A clean-out port on a water turbine is opened whenever leaves block the case, then closed again by a local fitter. Its joint needs a gasket.

- Flange: flat face 196 mm across, 127 mm bore, six M10 threads on a 174 mm circle. It's welded to the case and isn't machined afterwards, so its face may be slightly distorted.
- Cover: a flat steel disc, 196 mm across, with matching 11 mm holes. Six M10 bolts draw it down.
- The port faces sideways, so the gasket must stay in place while the cover is offered up.
- It seals river water at 0.6 bar in service, and at 1.5 bar when the case is proved. No oil reaches it.
- It must not narrow the opening that the hand goes through.
- Quantity: 100 a year.

The faces are stiff but not quite flat, so the gasket has to make up the difference. I choose 3 mm EPDM sheet. Tightened to about 2.4 mm, it has 0.6 mm of squeeze to follow a distorted flange. EPDM stands water and damp for years; its weakness is oil, and there is none here.

It covers nearly the whole face instead of lying only inside the bolts. Six 11 mm holes on the 174 mm circle hang it on the bolts, so it can't slip while the cover goes on against an upright face. Between the bore and the holes there is an 18 mm unbroken band, and that does the sealing.

The 127 mm bore matches the flange, so no rubber stands in the hand's way. Outside it's 192 mm, 2 mm inside the rim all round, which takes up about half of the rubber's spread. Squeezed from 3 mm to 2.4, the 32.5 mm wide ring grows by about 8 mm, 4 mm at each edge. The 2 mm or so that shows past the rim does no harm, and the bead in the bore draws back when the cover comes off.

The outline is flat and the number small, so it's laser cut from sheet without a die.

The part in build123d (millimetres):

```python
"""Port gasket."""

from build123d import *

PLATE_6 = 6.35
PORT_NECK_D = 139.7
PORT_NECK_WALL = PLATE_6
PORT_D = 196
PORT_CIRCLE = 174
PORT_BOLTS = 6
PORT_START = 45
PORT_GASKET = 3
CLEAR = {4: 4.5, 5: 5.5, 6: 6.6, 8: 9, 10: 11, 12: 13.5, 16: 17.5}
FLIP = Rot(180, 0, 0)


def up(z, turn=0):
    return Pos(0, 0, z) * Rot(0, 0, turn)


def circle_of(count, d, z=0, start=0, down=False):
    """Places evenly round the Z axis; down: their Z points to -Z."""
    return [up(z, start + 360 / count * k) * Pos(d / 2, 0, 0) * (FLIP if down else Location()) for k in range(count)]


def port_holes(z=0):
    return circle_of(PORT_BOLTS, PORT_CIRCLE, z, PORT_START)


class R(float):
    """A corner's radius, where a plain number is a chamfer."""


def half_section(points, base=0):
    """A section to revolve about Z: corners (radius, height) or (radius, height, chamfer or R), with base moved to zero."""
    corners, rounds = [], []
    for before, (r, z, *edge), after in zip(points[-1:] + points[:-1], points, points[1:] + points[:1]):
        here = Vector(r, z - base)
        if edge and isinstance(edge[0], R):
            rounds.append((here, edge.pop()))
        corners += [here + Vector(p[0] - r, p[1] - z).normalized() * edge[0] for p in (before, after)] if edge else [here]
    with BuildSketch(Plane.XZ) as sketch:
        with BuildLine():
            Polyline([corner for corner, after in zip(corners, corners[1:] + corners[:1]) if corner != after], close=True)
        make_face()
        for corner, radius in rounds:
            fillet(sketch.vertices().sort_by_distance(corner)[0], radius)
    return sketch.sketch


def annulus(d, bore, z=0):
    with BuildSketch(Plane.XY.offset(z)) as sketch:
        Circle(d / 2)
        Circle(bore / 2, mode=Mode.SUBTRACT)
    return sketch.sketch


def cut(tool, places):
    with Locations(*places):
        add(tool, mode=Mode.SUBTRACT)


def cutter(points):
    with BuildPart() as tool:
        revolve(half_section([(0, points[0][1]), *points, *([(0, points[-1][1])] if points[-1][0] else [])]), Axis.Z)
    return tool.part


def through(d, depth):
    return cutter([(d / 2, 0), (d / 2, -depth)])


with BuildPart() as gasket:
    extrude(annulus(PORT_D - 4, PORT_NECK_D - 2 * PORT_NECK_WALL), PORT_GASKET)
    cut(through(CLEAR[10], PORT_GASKET), port_holes(PORT_GASKET))

result = gasket.part
```
